Two posts carry the top beam of a gantry that presses down on car head restraints. Heights are from the bed. The beam's underside is at 1,798 mm, and running shoes fore and aft of the post reach up to 74 mm. The toothed rack that the post travels over reaches up to 62 mm. A foot plate bolts to the post's outer face with M8 screws in three rows at 148, 303 and 458 mm, 19 mm either side of the middle. On the inner face a crossbeam is guided by two tongues, 7.6 mm wide and 6.2 mm deep, also 19 mm either side; its middle moves between 928 and 1,638 mm. Corner plates, switches and a stop button are also fixed to the post. The press pulls the post upward with up to 1 kN, 89 mm inside its middle. It works indoors, and 12 are made a year.

This post is a column and a guide at once, so I use T-slot profile, 76 x 76 mm, in 6063-T6. Each face has two slots 38 mm apart. On the inner face they guide the crossbeam's tongues, with 0.3 mm of play on each side and 6 mm of depth to spare. On the other faces they take M8 nuts at any height, so the switches can be set on the machine.

It is sawn to 1,710 mm. The top then meets the beam, and the bottom is 88 mm above the bed, 26 mm clear of the rack. The off-centre pull bends the post with 1 kN × 89 mm = 89 N m, which a square section takes equally well in both directions. A welded steel box would need milled guide strips along the crossbeam's whole path.

CAD program (CadQuery, mm):

```python
"""Gantry post.

z runs up from the post's lower end, 88 above the bed. POST_Z is measured from the floor, 712 below the bed.
"""

import cadquery as cq

MODULE, SLOT_W, SLOT_LIP, SLOT_DEEP, CORE_D = 38, 8.2, 4, 12.2, 6.8
POST_Z = (800, 2510)


def slot_outline(across, high):
    """Corners of a T-slot profile of so many modules."""
    groove = [(SLOT_W / 2, 0), (SLOT_W / 2, SLOT_LIP), (9, SLOT_LIP), (9, 7), (4.5, SLOT_DEEP)]
    groove = [(-u, v) for u, v in groove] + groove[::-1]
    corners = []
    for side, (count, deep) in enumerate([(across, high), (high, across)] * 2):
        half, out = count * MODULE / 2, deep * MODULE / 2
        edge = [(1.5 - half, -out), *((MODULE * (k + 0.5) - half + u, v - out) for k in range(count) for u, v in groove), (half - 1.5, -out)]
        for _ in range(side):
            edge = [(-v, u) for u, v in edge]
        corners += edge
    return corners


def slot_voids(across, high):
    """Corners of the hollows between the cores of a T-slot profile."""
    voids = []
    for k in range(high - 1):
        side = [(15, 7), (10.5, 7), (5, 12)] if across == 1 else [(34, 7), (29.5, 7), (24, 12), (12, 12)]
        ends = [side + ([] if across == 1 else [(12, 24), (7, 29.5), (7, 34)] if last else [(12, 17.5)]) for last in (k == high - 2, k == 0)]
        half = [(u, -v) for u, v in ends[1][::-1]] + ends[0]
        voids.append([(u, v + MODULE * (k + 1 - high / 2)) for u, v in half + [(-u, v) for u, v in half[::-1]]])
    return voids


def span(limits):
    return limits[1] - limits[0]


across = 2
high = 2
length = span(POST_Z)

profile = cq.Workplane("XY").polyline(slot_outline(across, high)).close().extrude(length)
for void in slot_voids(across, high):
    profile = profile.cut(cq.Workplane("XY").polyline(void).close().extrude(length))

cores = cq.Workplane("XY").rarray(MODULE, MODULE, across, high).circle(CORE_D / 2).extrude(length)

result = profile.cut(cores)
```
